Two folding blades of a drone's propeller are held between a bridge and this lower plate. Origin: rotor axis on the motor's top face.

- Motor: flat boss of 30 mm, four M3 threads on a circle of 23 mm at 45 degrees to the blades' line, and a centring head 16 mm in diameter and 2 mm high.
- Blade pivots at ±45 mm. Each has an M5 screw from above and a steel bush, 7.95 mm in diameter and 10.7 mm long, which stands on this plate and carries the bridge. The bridge's web, 28 mm along the blades' line and 9 mm wide, and its two blade stops, 7 mm in diameter at ±28 mm, also reach down to this plate, 13.7 mm below the bridge's underside.
- Round the bush lie, from below: a wave spring (16 mm across, 20 N when 0.7 mm high), a 22 mm washer of 0.5 mm, the 9 mm blade root and another such washer. The root needs 0.05 mm of end play, and flight loads must not reach the spring.
- Loads for each blade: 7.4 N m of flapping and about 1 kN outward.
- Outdoors, 1,800 a year.

What matters here is the height of a few faces, so the plate is milled, from 7075 for fatigue strength at low mass.

A bar 18 mm wide and 5 mm thick joins a central disc to two round pads. Its section modulus is 75 mm³. Even without the bridge's help, 7.4 N m gives 99 MPa. The outward 1 kN acts 11.2 mm above the bar's middle and bends it the other way, with 11.2 N m: alone that gives 149 MPa, and 160 MPa with the direct tension, a third of the alloy's yield strength of about 500 MPa. R8 corners ease the load into disc and pads.

Each pad has two levels. The bush stands on a recess floor 8 mm up, which also gives the M5 thread its depth. The rim round the recess is at 8.65 mm. From there to the bridge are 10.05 mm, and washers and root fill 10, which leaves the end play. Lift presses the root up against the bridge, and flapping also presses the lower washer on the solid rim, while the spring lies in the 16.5 mm recess and only steadies a parked blade.

Underneath, a seat of 16.06 mm centres the plate on the motor's head. It is 2.3 mm deep, so the plate rests on the boss and not on the head.

The model, in CadQuery:

```python
"""Hub plate."""

import cadquery as cq

SHAFT_HEAD_D, SHAFT_HEAD_H = 16, 2  # centres the propeller hub
PROP_PCD = 23
PIVOT_R, HUB_END_R = 45, 12
PLATE_T = 5
PAD_T = 8
WAVE_D = 16
WAVE_GAP = 0.7
ROOT_PLAY = 0.05
WAVE_SEAT_D = WAVE_D + 0.5
PAD_RIM = PAD_T + WAVE_GAP - ROOT_PLAY
CLEAR = {3: 3.4, 4: 4.5, 5: 5.5}

PIVOTS = [(PIVOT_R, 0), (-PIVOT_R, 0)]
PILOT_SEAT = (SHAFT_HEAD_D + 0.06, SHAFT_HEAD_H + 0.3)

plate = (
    cq.Workplane("XY")
    .rect(2 * PIVOT_R, 18)
    .extrude(PLATE_T)
    .union(cq.Workplane("XY").circle(17).extrude(PLATE_T))
    .union(cq.Workplane("XY").pushPoints(PIVOTS).circle(HUB_END_R).extrude(PLATE_T))
    .edges("|Z")
    .filter(lambda e: abs(abs(e.Center().y) - 9) < 0.01)
    .fillet(8)
)
plate = plate.union(cq.Workplane("XY").pushPoints(PIVOTS).circle(HUB_END_R).extrude(PAD_RIM))

plate = (
    plate.faces(">Z")
    .workplane(origin=(0, 0, 0))
    .pushPoints(PIVOTS)
    .cboreHole(5, WAVE_SEAT_D, PAD_RIM - PAD_T)  # M5
    .polarArray(PROP_PCD / 2, 45, 360, 4)
    .hole(CLEAR[3])
)
plate = plate.cut(cq.Workplane("XY").circle(PILOT_SEAT[0] / 2).extrude(PILOT_SEAT[1]))

result = plate
```
